- Closes the knee end of an accordion's left-hand case. The case is 190 mm deep and 70 mm from gasket face to outer face.
- Datums: x from the gasket face, y from mid-depth (front negative), z inward from this part's outer face.
- The front wall (22 mm thick) and back wall (12 mm) butt against it at z = 12. Their outer corners have a 12 mm radius.
- A 6 mm board fills x = 16 to 22 and also ends at z = 12. Below x = 16 a bellows frame enters, so nothing may stand inside z = 12 there.
- A 4 mm cover lies flush at x = 70. Its screws are at y = −36 and 46, the hand strap's at −7 and 17, all at z = 18.5.
- A catch stud with a 9 mm screw enters the outer face at x = 16, y = 0.
- Loads: 60 N through the strap, and part of a 100 N palm push on the cover.
- Airtight to 1.3 kPa below x = 22.
- 3,000 a year.

The end has to be thin beside the bellows frame and thick where the cover and strap are screwed on. Routing 25 mm plywood from its inner face gives both in one piece, with no glued-on ledge to pull off.

The wall is 12 mm thick. From x = 22 to 66 a ledge stands 13 mm further in. It fits between the front and back walls, backs up the board, and stops 4 mm short of the outer face so that the cover drops in flush.

The screw line runs down the middle of the ledge, with 6.5 mm of wood to its inner face. Pilots are 2.1 mm and 18 mm deep, drilled in a jig. The strap's 60 N over its four screws, two at each end of the case, is 15 N of outward pull on each.

The stud's pilot is 10 mm deep and leaves 2 mm of wall, so it cannot leak. The outer edges are rounded to 10 mm for the player's leg and arm.

CAD program (OpenSCAD, mm):

```openscad
/*
Bass top: the knee end, since the accordion is drawn upside down.

z runs from the case's mid-height, so this part's outer face is at z = -152 and inward is +z.
*/

$fn = 96;

HEIGHT = 304;
DEPTH = 190;
WALL = 12;
END = 25;
BOARD = 6;
EDGE_R = 10;
CORNER_R = 12;
TOP = HEIGHT / 2;
SIDE = DEPTH / 2;
IN_Y = SIDE - WALL;
IN_Z = TOP - WALL;
LEDGE_Z = TOP - END;
PILOT = 2.1;
SCREW_Z = (IN_Z + LEDGE_Z) / 2;  // from mid-height to the middle of the ledge
BASS_X = 70;
BASS_FRONT = 22;
END_COVER = 4;
BASS_BOARD = 16;
BASS_FACE = BASS_BOARD + BOARD;
LID_SCREWS = [for (y = [-36, 46]) [y, -SCREW_Z]];
STUD_X = 16;
STUD_DEPTH = 10;
SCREW_DEPTH = 18;
HAND_Y = 5;
HAND_SCREWS = [-12, 12];
STRAP_SCREWS = [for (y = HAND_SCREWS) [HAND_Y + y, -SCREW_Z]];
EPS = 0.01;

// Half a round post, facing +x, with its bottom edge rounded
module corner() {
    rotate([0, 0, -90])
        rotate_extrude(angle = 180)
            polygon(concat(
                [[0, WALL], [0, 0]],
                [for (a = [0 : 3.75 : 90])
                    [CORNER_R - EDGE_R + EDGE_R * sin(a), EDGE_R - EDGE_R * cos(a)]],
                [[CORNER_R, WALL]]
            ));
}

// The end plate, rounded outside
module end_plate() {
    hull()
        for (x = [0, BASS_X - CORNER_R], y = [-1, 1] * (SIDE - CORNER_R))
            translate([x, y, -TOP])
                corner();
}

// The ledge inside the walls and the board
module ledge() {
    translate([BASS_FACE, BASS_FRONT - SIDE, -IN_Z - EPS])
        cube([
            BASS_X - END_COVER - BASS_FACE,
            IN_Y - (BASS_FRONT - SIDE),
            END - WALL + EPS
        ]);
}

// Pilot holes for the stud, the lid and the strap
module stud_hole() {
    translate([STUD_X, 0, -TOP - EPS])
        cylinder(d = PILOT, h = STUD_DEPTH + EPS);
}

module screw_holes() {
    for (p = concat(LID_SCREWS, STRAP_SCREWS))
        translate([BASS_X - END_COVER - SCREW_DEPTH, p[0], p[1]])
            rotate([0, 90, 0])
                cylinder(d = PILOT, h = SCREW_DEPTH + EPS);
}

difference() {
    union() {
        end_plate();
        ledge();
    }
    stud_hole();
    screw_holes();
}
```
